- Locks a fence's setting spindle by hand, like a nut.
- Spindle: M12 x 1.75, upright. It passes right through the part.
- Thread: a bought knurled steel insert, 20 mm in diameter and 12.5 mm long, which belongs in this part.
- Datum: the insert's lower face. It presses on a collar 19 mm in diameter.
- The spindle's own, larger knob begins 33 mm above the datum. The fence stands 49 mm from the axis. Under the knob, the top of the fence's carrier lies about 4 mm below the datum.
- Torque: about 2 N m by finger grip, half a turn to loosen.
- Workshop air with sawdust.
- Volume: 1,500 a year.

Fingers must reach this knob under a larger one, so it is low and has its grip at the rim. At 49 mm in diameter, 2 N m needs about 82 N at the edge. Eight flutes, about 1.7 mm deep, give hold. Its height of 23 mm leaves 10 mm below the upper knob.

Glass-filled nylon is moulded round the steel insert. The knurl takes the torque, and the steel face, not the plastic, presses on the collar.

A solid knob would have thick sections that sink. The top is therefore cupped, with a wall of about 2.5 mm that follows the flutes and a 3 mm floor level with the insert's top.

Below the floor only a narrow hub surrounds the insert. The gripping rim starts 9.5 mm up, over 13 mm above the carrier, so fingertips can get under it. The cup's middle stays open for the spindle.

The part in FreeCAD (millimetres):

```python
"""Drift lock knob."""

import FreeCAD as App
import Part
from FreeCAD import Vector
from math import radians, sin, tan

DRAFT = 1
FLUTED_R, FLUTED_H, FLUTED_FLOOR, FLUTED_INSERT = 24.5, 23, 12.5, 20
Z = Vector(0, 0, 1)


def outline(corners):
    """A closed face in the XZ plane through corners (r, z) or (r, z, radius)."""
    points, ends, edges = [Vector(c[0], 0, c[1]) for c in corners], [], []
    for k, (corner, p) in enumerate(zip(corners, points)):
        r = corner[2] if len(corner) > 2 else 0
        if not r:
            ends.append((p, p, None))
            continue
        back = (points[k - 1] - p).normalize()
        on = (points[(k + 1) % len(points)] - p).normalize()
        half = back.getAngle(on) / 2
        middle = p + (back + on).normalize() * (r / sin(half) - r)
        ends.append((p + back * (r / tan(half)), p + on * (r / tan(half)), middle))
    for k, (start, end, middle) in enumerate(ends):
        edges.append(Part.LineSegment(ends[k - 1][1], start).toShape())
        if middle:
            edges.append(Part.Arc(start, middle, end).toShape())
    return Part.Face(Part.Wire(edges))


def turned(profile, seam):
    """Corners (r, z) revolved about z, with the seam at the given angle."""
    return outline(profile).revolve(Vector(0, 0, 0), Z, 360).rotated(Vector(0, 0, 0), Z, seam)


def cones(distance, angles, d, a, b, draft=DRAFT):
    """Cones from z = a to b around the z axis, narrowing upwards by the draft angle."""
    top = d / 2 - (b - a) * tan(radians(draft))
    cone = Part.makeCone(d / 2, top, b - a, Vector(distance, 0, a))
    return [cone.rotated(Vector(0, 0, 0), Z, angle) for angle in angles]


def make_fluted_knob(r, bore):
    """Cupped knob with eight flutes, moulded over a threaded insert."""
    flutes, hub, under, t = [45 * k + 22.5 for k in range(8)], bore / 2 + 3.6, FLUTED_FLOOR - 3, 2.5
    # the seams of the rim's walls lie in the first flute, where they are cut away
    cup = turned([(0, FLUTED_FLOOR), (r - t - 0.3, FLUTED_FLOOR, 1.5), (r - t, FLUTED_H), (0, FLUTED_H)], flutes[0])
    cup = cup.cut(cones(r + 7, flutes, 18 + 2 * t, under, FLUTED_H))
    p = turned(
        [(0, 0), (hub, 0), (hub + 0.3, under, 1), (r - 0.3, under, 3), (r, FLUTED_H), (0, FLUTED_H)], flutes[0]
    )
    p = p.cut(cones(r + 7, flutes, 18, under, FLUTED_H))
    p = p.cut(cup)
    p = p.cut(Part.makeCylinder(bore / 2, FLUTED_H))
    return p.removeSplitter()


result = make_fluted_knob(FLUTED_R, FLUTED_INSERT)
Part.show(result)
```
